- Two of these hold a transformer core between them, one on each face, and stand it on an instrument's deck.
- Datum: deck top, the core's face and its upright centre line.
- Core: 84 mm wide, 70 mm high, 28 mm thick, its underside 6 mm above the deck. Four 4.5 mm through-holes lie 35 mm either side of centre, 13 and 69 mm up.
- The bobbin stands 13.5 mm out of the face, 27.5 mm either side of centre, from 20 to 61.6 mm up.
- Deck holes of 4.5 mm lie 12 mm out from the face, 35 mm either side of centre. Screws come from below.
- On the centre line a wire grommet, 16 mm across and 2 mm high, lies 6 mm out from one face and 9 mm from the other.
- Room above the deck: 21 mm out from the face.
- The transformer weighs about 1.5 kg; the instrument may be carried lying on its back.
- 800 a year.

An angle of 1.5 mm DC01 steel does both jobs: its upright clamps the core and its feet stand on the deck. It is laser-cut, bent in one stroke and zinc-plated, which suits 800 a year without a press tool.

The upright covers the core's 84 x 70 mm face with bars 13 mm wide. Its 58 x 44 mm window clears the bobbin by at least 1 mm all round.

Between the feet the sheet is cut away 56 mm wide and 6 mm high. Without that opening, foot and upright would lie on the grommets and block the leads.

The feet are 14 mm wide and reach out 19 mm. Their 5.4 mm holes take pressed-in M4 nuts, so nobody has to hold a nut under the core bolts. The holes' centres lie 7 mm from the feet's edges. Such nuts need about 6.9 mm, or pressing bulges the edge and weakens their hold. Feet only as wide as the upright's 13 mm bars would leave 6 mm on the inside.

On its back, the transformer pulls 15 N at 41 mm height. Over screw rows 52 mm apart that is 12 N a pair, or 6 N a foot. Bending is 6 × 10.5/(14 × 1.5²/6), about 12 MPa, which is low for this steel.

CAD program (CadQuery, mm):

```python
"""Core frame. Clamps one face of the core at x = 0 and stands on two feet."""

import cadquery as cq

CLEAR = {2.5: 2.9, 3: 3.4, 4: 4.5}
CLINCH = {2.5: (4.2, 6.3, 1.5), 3: (4.2, 6.3, 1.5), 4: (5.4, 7.9, 2)}  # hole, body, high
LIMB = 14
CORE_LIFT = 6
CORE_BOLTS = [(s * 2.5 * LIMB, h * LIMB) for h in (0.5, 4.5) for s in (-1, 1)]
FRAME_T, FRAME_FOOT, FRAME_SCREW = 1.5, 19, 12

t, bar = FRAME_T, LIMB - 1
top = CORE_LIFT + 5 * LIMB

frame = (
    cq.Workplane("XZ")
    .polyline([(0, 0), (FRAME_FOOT, 0), (FRAME_FOOT, t), (t, t), (t, top), (0, top)])
    .close()
    .extrude(3 * LIMB, both=True)
)
frame = frame.edges(cq.selectors.NearestToPointSelector((0, 0, 0))).fillet(2 * t)
frame = frame.edges(cq.selectors.NearestToPointSelector((t, 0, t))).fillet(t)

feet_gap = cq.Workplane("XY").box(
    # leaves each foot one limb wide, with its nut in the middle
    2 * FRAME_FOOT, 4 * LIMB, CORE_LIFT, centered=(True, True, False)
)
window = (
    cq.Workplane("YZ")
    .center(0, CORE_LIFT + 2.5 * LIMB)
    .rect(6 * LIMB - 2 * bar, 5 * LIMB - 2 * bar)
    .extrude(t)
    .edges("|X")
    .fillet(1)
)
bolt_holes = (
    cq.Workplane("YZ")
    .pushPoints([(y, CORE_LIFT + z) for y, z in CORE_BOLTS])
    .circle(CLEAR[4] / 2)
    .extrude(t)
)
screw_holes = (
    cq.Workplane("XY")
    .pushPoints([(FRAME_SCREW, y) for y, _ in CORE_BOLTS[:2]])
    .circle(CLINCH[4][0] / 2)
    .extrude(t)
)

result = frame.cut(feet_gap).cut(window).cut(bolt_holes).cut(screw_holes)
```
